The right control arm of our vehicle's seat needs a path to the seat's steel frame; the 4 mm plastic shell can't carry it.

Datum: the seat's middle, on the pan's upper face. The frame's rib, 9.5 mm thick, has its edge 120 mm to the right. The shell's side rises from the pan about 254 mm out, leans out 1.5° and closes in 3° to the rear. The arm's round boss, 38 mm, bears on your outer face 180 mm up. From its centre it has two M6 screws 3.6 mm ahead and 9.8 above and below, two 5 mm dowels 5.2 behind and 12.2 above and below, and a 15 mm cable hole 8 behind.

Riders push down with 760 N, 171 mm ahead of the boss and 281 mm out. They also lean on the armrest, whose edge climbs from 224 mm high at the arm to 270 mm, 190 mm further back. Dry use, 20 a year.

The push twists the part across the pan with 760 × 0.171 = 130 N m and bends it as well. Where the pan leg is narrowest, 95 mm from the rib, I get about 113 MPa of shear and 75 MPa of bending, or 210 MPa combined; allowing for the fold and the changes of width, I reckon with 230. That rules out thin sheet. I use 9.53 mm S355, good for 355 MPa.

It is laser cut and folded once, with a 22 mm inside radius, to follow pan and side. The leg is 44 mm wide up the wall and widens to 70 mm at the rib, where bending is greatest. There it is butt welded.

The head runs on to the rear as a tapering rail, ending about 180 mm behind the arm. It lies just under the armrest's edge, and the shell is bonded to it.

The M6 holes are tapped in the plate. The dowel holes are 5.03 mm, a slip fit, reamed together with the boss. A 15 mm slot, open to the rear, lets the cables out.

CAD program (build123d, mm):

```python
"""Right arm bracket, in the vehicle's axes: x to the rider's left, y to the rear, z up from the ground.
The seat's middle is x = 0, the pan's upper face is z = 532, and the boss's centre lies at y = -62."""

import functools
import math
from build123d import *

SIDES = (1, -1)
UP = (0, 0, 1)
STOUT = 9.53
STOUT_BEND = 22
SEAT_BOLT_X = 100
SEAT_Z = 528
SEAT_X = 268
SEAT_FRONT = -172
SEAT_WALL = 4
SEAT_TAPER = 3
SEAT_DRAFT = 1.5
RIB_W = 40
ARM_Y = -62
ARM_Z = 712
BOSS_SCREWS, BOSS_DOWELS, DOWEL = (10.4, 70), (13.3, 113), (5, 20)  # radius and angle from ahead
ARM_WAY, ARM_WAY_D = -8, 15  # the cables' hole in the arm's boss: its place ahead of the centre, and its diameter; it passes a USB-C plug
BRACKET_W, BRACKET_ROOT, BRACKET_FLARE = 44, 70, 95  # the bracket's width up the wall, and at the rib; the length over which it widens
ARMREST = [(ARM_Y, ARM_Z, BRACKET_W / 2), (-46, 733, 18), (110, 770, 9)]  # the bracket's head runs on to the rear as a rail under the armrest: y, z and radius of head, shoulder and tip


def tan(degrees):
    return math.tan(math.radians(degrees))


def polar(radius, degrees):
    return radius * math.cos(math.radians(degrees)), radius * math.sin(math.radians(degrees))


def at(point, z_dir=UP, x_dir=None):
    return Plane(origin=tuple(point), z_dir=tuple(z_dir), x_dir=x_dir).location


def above_and_below(radius, degrees):
    return [polar(radius, s * degrees) for s in SIDES]


def tangents(circles):
    """For each circle of an anticlockwise chain: where the outline arrives, the middle of its arc, and where it leaves."""
    ways = [math.atan2(b[1] - a[1], b[0] - a[0]) - math.asin((b[2] - a[2]) / math.dist(a[:2], b[:2])) for a, b in zip(circles, circles[1:] + circles[:1])]
    arcs = []
    for (u, v, r), come, go in zip(circles, ways[-1:] + ways, ways):
        turn = math.copysign(math.copysign(1, r) * (go - come) % math.tau, r)
        arcs.append([(u + r * math.sin(come + turn * t), v - r * math.cos(come + turn * t)) for t in (0, 0.5, 1)])
    return arcs


def chain(circles):
    """The face inside a chain of circles."""
    arcs, edges = tangents(circles), []
    for arc, following in zip(arcs, arcs[1:] + arcs[:1]):
        edges += [Edge.make_three_point_arc(*arc), Edge.make_line(arc[2], following[0])]
    return Face(Wire(edges))


def strip(corners, radii, thickness):
    """The section of a bent sheet that lies to the left of a line with rounded corners."""
    with BuildLine() as line:
        FilletPolyline(corners, radius=radii)
    ways = [(Vector(b) - Vector(a)).normalized() for a, b in zip(corners, corners[1:])]
    lefts = [Vector(-w.Y, w.X) for w in ways]
    far = [Vector(c) + (a + b) * (thickness / (1 + a.dot(b))) for c, a, b in zip(corners, lefts[:1] + lefts, lefts + lefts[-1:])]
    with BuildLine() as other:
        FilletPolyline(far, radius=[r - math.copysign(thickness, a.cross(b).Z) for r, a, b in zip(radii, ways, ways[1:])])
        Line(corners[0], far[0])
        Line(corners[-1], far[-1])
    return Face(Wire([*line.edges(), *other.edges()]))


def side_x(y):
    """Half the width of the seat shell, at the height of the arms."""
    return SEAT_X - (y - SEAT_FRONT) * tan(SEAT_TAPER)


WALLS = [at((s * side_x(0), 0, ARM_Z), (-s, -tan(SEAT_TAPER), tan(SEAT_DRAFT)), (tan(SEAT_TAPER), -s, 0)) * Pos(0, -ARM_Z, SEAT_WALL) for s in SIDES]  # inner faces of the seat's sides
BOSSES = [wall * Pos(-s * ARM_Y, ARM_Z, -SEAT_WALL) * Rot(0, 180, 0) * Rot(0, 0, 90 + 90 * s) for s, wall in zip(SIDES, WALLS)]  # z outward, x ahead
RIB_Z, RIB_EDGE = SEAT_Z + SEAT_WALL, SEAT_BOLT_X + RIB_W / 2
DOWEL_SLIP = DOWEL[0] + 0.03
BRACKET_TOP = BOSSES[0] * Pos(0, 0, -SEAT_WALL)  # on the shell's inner face
TIE_Y = BRACKET_TOP.position.Y - (BRACKET_TOP.position.X - RIB_EDGE) * tan(SEAT_TAPER)


def armrest_rail(circles):
    """Seen from the side: from the head to the shoulder, and from there to the tip."""
    return [chain(circles[:2]), chain(circles[1:])]


@functools.cache
def make_left_arm_bracket():
    """Carries arm and armrest down the shell's side and across the pan to the rib, widening as the moment grows: 230 MPa with the rider's 760 N on the arm.
    The shell's side is bonded to it, and the upper edge of the padding inside it bears on the rail."""
    section = Plane(BRACKET_TOP.position, x_dir=(*polar(1, SEAT_TAPER), 0), z_dir=(*polar(1, SEAT_TAPER - 90), 0))
    lean, low = tan(SEAT_DRAFT) * polar(1, SEAT_TAPER)[0], RIB_Z - BRACKET_TOP.position.Z
    with BuildPart() as bracket:
        extrude(section * strip([(-SEAT_X, low), (low * lean, low), (0, 0)], [STOUT_BEND + STOUT], STOUT), amount=BRACKET_W / 2, both=True)
        split(bisect_by=Plane.YZ.offset(RIB_EDGE))
        with BuildSketch(Plane((RIB_EDGE, TIE_Y, RIB_Z))):
            middle, half = BRACKET_FLARE * tan(SEAT_TAPER), BRACKET_W / 2 - 0.5
            Polygon((0, -BRACKET_ROOT / 2), (BRACKET_FLARE, middle - half), (BRACKET_FLARE, middle + half), (0, BRACKET_ROOT / 2), align=None)
        extrude(amount=STOUT)
        with BuildSketch(Plane(WALLS[0])):
            add(armrest_rail([(-y, z, r) for y, z, r in ARMREST]))
        extrude(amount=STOUT)
        with Locations(BRACKET_TOP):
            with Locations(above_and_below(*BOSS_SCREWS)):  # tapped M6
                Cylinder(3, 3 * STOUT, mode=Mode.SUBTRACT)
            with Locations(above_and_below(*BOSS_DOWELS)):
                Cylinder(DOWEL_SLIP / 2, 3 * STOUT, mode=Mode.SUBTRACT)
        with BuildSketch(Plane(BRACKET_TOP)):  # the arm's cables leave to the rear
            with Locations((ARM_WAY - BRACKET_W / 2, 0)):
                SlotCenterToCenter(BRACKET_W, ARM_WAY_D)
        extrude(amount=2 * STOUT, both=True, mode=Mode.SUBTRACT)
    return bracket.part


with BuildPart() as bracket:
    mirror(make_left_arm_bracket(), Plane.YZ)

result = bracket.part
```
